Under a small satellite, one closed housing must hold eight gas valves and share nitrogen at 2 bar between them. One is needed a year. Heights are from the rim of the ring above it.

- Ring: bore 176 mm, outside 188 mm, with six radial holes for M4 screws, 6 mm above the rim.
- Valves: eight, pointing down on a 94 mm circle, with M6 × 1 studs 7 mm long that seal at their shoulders.
- Lid of the gas chamber: 130 mm across, underside at −28 mm. Its 101.9 mm spigot is 6 mm long and carries an O-ring. Six M4 screws on a 118 mm circle hold it.
- Fill valve: M10 × 1, radial, at −7 mm.
- Room is needed above the lid for a regulator and its pipe.
- Vacuum outside, 10 g at launch.

The gas chamber is part of the bowl itself, so the only large seal is the lid's. Everything important is round and on one axis. I turn it from 6061-T6 bar, inside first, then drill and tap it in a jig.

A 175.9 mm spigot, 12 mm high, centres it in the ring and takes the six radial screws. The chamber is 102 mm across and 10 mm deep; the lid's spigot leaves 4 mm for gas over all eight valve holes. The floor is 8 mm thick, so a 7 mm stud is fully held.

At 2 bar the lid is pushed up with 0.2 × π × 51² = 1.6 kN, or 270 N per screw. Their threads are blind, 7.5 mm deep.

The side is 9 mm thick at the fill valve, enough for its thread. Below that, the outside curves in at a 45 mm radius to a flat 120 mm across, on which the valves seat.

The model, in build123d:

```python
"""Valve bowl."""

from math import cos, radians, sin, sqrt, tan
from typing import NamedTuple
from build123d import *

RING_BORE = 176
BOWL_D, BOWL_BORE, BOWL_BAND, BOWL_H, BOWL_FLOOR_D, BOWL_SPIGOT = 182, 164, 14, 46, 120, 12
BOWL_SEAT, BOWL_FLOOR, BOWL_SCREWS = 28, 8, 6
PLENUM_D = 102
PLENUM_LID_D = 130
PLENUM_PCD = 118
PLENUM_SCREWS = 6
VALVES = 8
VALVE_R = 47
FILL_AZIMUTH, HARNESS_AZIMUTH = 200, 247.5
PITCH = {2: 0.4, 3: 0.5, 4: 0.7, 5: 0.8, 6: 1, 8: 1.25}
UP, DOWN = (0, 0, 1), (0, 0, -1)


class Bore(NamedTuple):
    """A drilled, reamed or tapped hole. Its depth is that of the full diameter, or of the thread."""

    at: tuple
    along: tuple
    d: float
    depth: float
    blind: bool = False
    pitch: float = 0
    reamed: bool = False

    @property
    def drilled_depth(self):
        return self.depth + 3 * self.pitch * self.blind

    @property
    def reversed(self):
        """A through hole, from its other end."""
        return self._replace(at=tuple(Vector(self.at) + Vector(self.along) * self.depth), along=tuple(-c for c in self.along))

    def seat(self, stack=0):
        """Where a screw sits that passes through a stack of other pieces into this hole."""
        way = Vector(self.along).normalized()
        return Plane(Vector(self.at) - way * stack, z_dir=-way).location


def polar(radius, angle):
    return radius * cos(radians(angle)), radius * sin(radians(angle))


def circle_of(pcd, number, first=0):
    return [polar(pcd / 2, first + 360 * k / number) for k in range(number)]


def tapped(at, along, m, depth, blind=False, pitch=None):
    return Bore(at, along, m, depth, blind, pitch or PITCH[m])


def radial(radius, azimuth, z):
    """Mouth and direction of a hole in the side of a round piece."""
    return (*polar(radius, azimuth), z), (*polar(-1, azimuth), 0)


def half_section(*corners):
    """A turned piece's half section from (r, z) corners; (r, z, radius) is reached by an arc, anticlockwise if positive."""
    edges = []
    for a, b in zip(corners, corners[1:] + corners[:1]):
        p, q = Vector(*a[:2]), Vector(*b[:2])
        if len(b) == 3:
            rise = abs(b[2]) - sqrt(b[2] ** 2 - (q - p).length ** 2 / 4)
            out = (q - p).normalized().cross(Vector(0, 0, b[2])).normalized()
            edges.append(Edge.make_three_point_arc(p, (p + q) / 2 + out * rise, q))
        elif (q - p).length > 1e-6:
            edges.append(Edge.make_line(p, q))
    return Plane.XZ * Face(Wire(edges))


def drill_point(d):
    return d / 2 / tan(radians(59))


def drill(bores):
    """Cuts holes into the part that is being built; a blind one ends in the drill's 118 degree point."""
    cutters = []
    for b in bores:
        core, end = (b.d - b.pitch) / 2, b.drilled_depth
        floor = [(core, b.depth), (core, end), (0, end + drill_point(2 * core))] if b.blind else [(0, end)]
        cutter = Solid.revolve(half_section((0, 0), (b.d / 2, 0), (b.d / 2, b.depth), *floor), 360, Axis.Z)
        cutters.append(Plane(b.at, z_dir=b.along) * cutter)
    add(cutters, mode=Mode.SUBTRACT)


BOWL_SCREW_AZIMUTHS = [360 * k / BOWL_SCREWS + 30 for k in range(BOWL_SCREWS)]
PORT_D = 10
PORT_PITCH = 1
PLENUM_CIRCLE = circle_of(PLENUM_PCD, PLENUM_SCREWS)
VALVE_AZIMUTHS = [HARNESS_AZIMUTH + 360 * k / VALVES for k in range(VALVES)]
VALVE_HOLES = [tapped((*polar(VALVE_R, a), -BOWL_H), UP, 6, BOWL_FLOOR) for a in VALVE_AZIMUTHS]
FILL_HOLE = tapped(*radial(BOWL_D / 2, FILL_AZIMUTH, -BOWL_BAND / 2), PORT_D, (BOWL_D - BOWL_BORE) / 2 + 1, pitch=PORT_PITCH)
BOWL_HOLES = [
    *VALVE_HOLES,
    FILL_HOLE,
    *[tapped((x, y, -BOWL_SEAT), DOWN, 4, 7.5, True) for x, y in PLENUM_CIRCLE],
    *[tapped(*radial(RING_BORE / 2, a, BOWL_SPIGOT / 2), 4, (RING_BORE - BOWL_BORE) / 2 + 1) for a in BOWL_SCREW_AZIMUTHS],
]

bore, spigot, plenum, floor = BOWL_BORE / 2, RING_BORE / 2 - 0.05, PLENUM_D / 2, BOWL_FLOOR - BOWL_H
with BuildPart() as bowl:
    revolve(half_section((0, -BOWL_H), (BOWL_FLOOR_D / 2, -BOWL_H), (BOWL_D / 2, -BOWL_BAND, 45), (BOWL_D / 2, 0), (spigot, 0),
                         (spigot, BOWL_SPIGOT - 1), (spigot - 1, BOWL_SPIGOT), (bore, BOWL_SPIGOT), (bore, -BOWL_BAND),
                         (PLENUM_LID_D / 2 + 3, -BOWL_SEAT), (plenum + 0.6, -BOWL_SEAT), (plenum, -BOWL_SEAT - 1), (plenum, floor), (0, floor)), Axis.Z)
    drill(BOWL_HOLES)

result = bowl.part
```
